Two inspection windows in the front plate of a gantry robot's carriage, each 56 x 30 mm, need closing against cardboard dust with something a fitter can remove with one key. From a window's centre, M4 threads lie on a rectangle 80 mm wide and 48 mm high, a raised seat begins 63 mm to one side, the plate ends 65 mm to the other, and 43 mm is free above and below; a sunk joint screw with a 13 mm head lies 55.5 mm toward the plate's edge and up to 25 mm above or below centre. In front of the upper window stands an upright 19 mm post, 43.5 to 62.5 mm from centre on the seat's side and 9.5 mm clear of the plate. There is no load beyond handling, and 360 are needed a year.

Nothing loads this cover, so it only has to stay flat and close the hole. I cut it by laser from 1.9 mm DC01 sheet and paint it. With no fold it needs no second forming step.

At 125 x 66 mm it laps the window by 34.5 mm at the sides and 18 mm above and below. The width also covers the joint screw's head, and still leaves 0.5 mm to the raised seat. That is tight, but the four screws place it. At the upper window the inner end lies behind the post; with the screws out, the flat cover slides about 20 mm toward the plate's edge and comes off.

The holes are 4.5 mm for M4, so small errors in the tapped pattern do not matter. The corners have a 3 mm radius.

The model, in build123d:

```python
"""Service cover."""

from build123d import *

THIN_SHEET = 1.9
CLEAR = {3: 3.4, 4: 4.5, 5: 5.5, 6: 6.6, 8: 9, 10: 11, 12: 13.5, 16: 17.5}
COVER = (125, 66)
COVER_SCREWS = (80, 48)
Z = Vector(0, 0, 1)
DOWN = (Align.CENTER, Align.CENTER, Align.MAX)
CUT = Mode.SUBTRACT


def grid(across, along, at=(0, 0)):
    return [(at[0] + u * across / 2, at[1] + v * along / 2) for u in (-1, 1) for v in (-1, 1)]


def on(z, points):
    return [Vector(u, v, z) for u, v in points]


def stand(at, out, along=None):
    """The place of a piece whose z points along out, and whose x along along."""
    return Plane(origin=at, z_dir=out, x_dir=along).location


def holes(points, out, diameter, depth):
    with Locations(*[stand(p, out) for p in points]):
        Cylinder(diameter / 2, depth, align=DOWN, mode=CUT)


with BuildPart() as cover:
    with BuildSketch():
        RectangleRounded(*COVER, 3)
    extrude(amount=THIN_SHEET)
    holes(on(THIN_SHEET, grid(*COVER_SCREWS)), Z, CLEAR[4], THIN_SHEET)

result = cover.part
```
